Four keys on a pump's control panel must work switches on the board beneath and keep water out of their holes. Heights are measured down from the lid's inner face.
- Lid: 3 mm thick, 11.8 mm holes at (−48, −2), (−48, −23), (−18, −23) and (7, −23).
- Board: upper face at 7.4 mm, with a switch 5 mm tall under each key. It is screwed up against the lid's pillars and can press on the mat.
- Pillars: about 6 mm across, at (−63, −12), (−40, 13), (−33, −8), (−40, −38), (−5, −38) and (10, −8).
- IP55; each key must spring back by itself.
- 20,000 a year.

One EPDM moulding does the work of four keys, four springs and four seals. An L-shaped mat, 2 mm thick and 23 mm wide, joins the keys and drops between the lid's pillars, which locate it.

Each key is 11 mm across and stands 1 mm proud of the lid. Round it the mat thins to a 0.9 mm web inside a 17 mm circle, and this web flexes and returns the key. Outside the web a bead stands 0.4 mm proud against the lid.

Something has to press that bead. A collar under each key reaches 5.4 mm down to the board, so tightening the board's screws squeezes the bead right round every hole. The collar lies round the edge of the web and leaves the key free to move.

A short plunger is drawn 0.2 mm above the switch, but the squeeze uses that gap up. The collar, about 1.75 mm thick and 5.4 mm tall, is about half as stiff as the bead and the mat over it, so it gives about 0.27 of the 0.4 mm and lets the key down onto the switch. The plunger must be left off before the mould is made: the key's flat underside then starts 0.4 mm above the switch, and the squeeze can't take more than that. All the shapes part from a two-plate mould.

CAD program (build123d, mm):

```python
"""Keymat. The control board presses a collar under each key, and so the bead over it, against the lid.

z runs up from the mat's underside, 2 mm below the lid's inner face; PANEL_Z and CONTROL_TOP count from the floor under the pump.
"""

from math import radians, tan
from build123d import *

LID_T = 3
PANEL_Z = 233.3
KEYS, KEY_D, MAT_T, MOAT_D, SWITCH_H = [(-48, -2), (-48, -23), (-18, -23), (7, -23)], 11, 2, 17, 5
CONTROL_TOP = 222.9
UP, DOWN = (Align.CENTER, Align.CENTER, Align.MIN), (Align.CENTER, Align.CENTER, Align.MAX)
CUT = Mode.SUBTRACT


def bore(d, depth):
    """A hole into the face at each current location."""
    Cylinder(d / 2, depth, align=DOWN, mode=CUT)


def boss(d, start, end, angle=1.5, mode=Mode.ADD):
    """A drafted round at each current location: d across at start, widening toward end."""
    radii = d / 2, d / 2 + abs(end - start) * tan(radians(angle))
    with Locations((0, 0, min(start, end))):
        return Cone(*(radii if start < end else radii[::-1]), abs(end - start), align=UP, mode=mode)


drop = PANEL_Z - LID_T - MAT_T - CONTROL_TOP
with BuildPart() as part:
    with BuildSketch():
        for a, b in ((KEYS[0], KEYS[1]), (KEYS[1], KEYS[3])):
            SlotCenterPoint((Vector(a) + Vector(b)) / 2, b, MOAT_D + 6)
    extrude(amount=MAT_T)
    with Locations(*KEYS):
        with Locations((0, 0, MAT_T)):
            bore(MOAT_D, MAT_T - 0.9)  # the web that returns the key
            Torus(MOAT_D / 2 + 0.6, 0.4)  # sealing bead at its free height
        boss(MOAT_D + 3, -drop, 0, 1)  # collar
        boss(MOAT_D - 0.5, 0, -drop, 1, CUT)
        boss(4, SWITCH_H + 0.2 - drop, 0)  # plunger
        boss(KEY_D, MAT_T + LID_T + 1, 0, 1)
    fillet(part.edges().group_by(Axis.Z)[-1], 0.6)

result = part.part
```
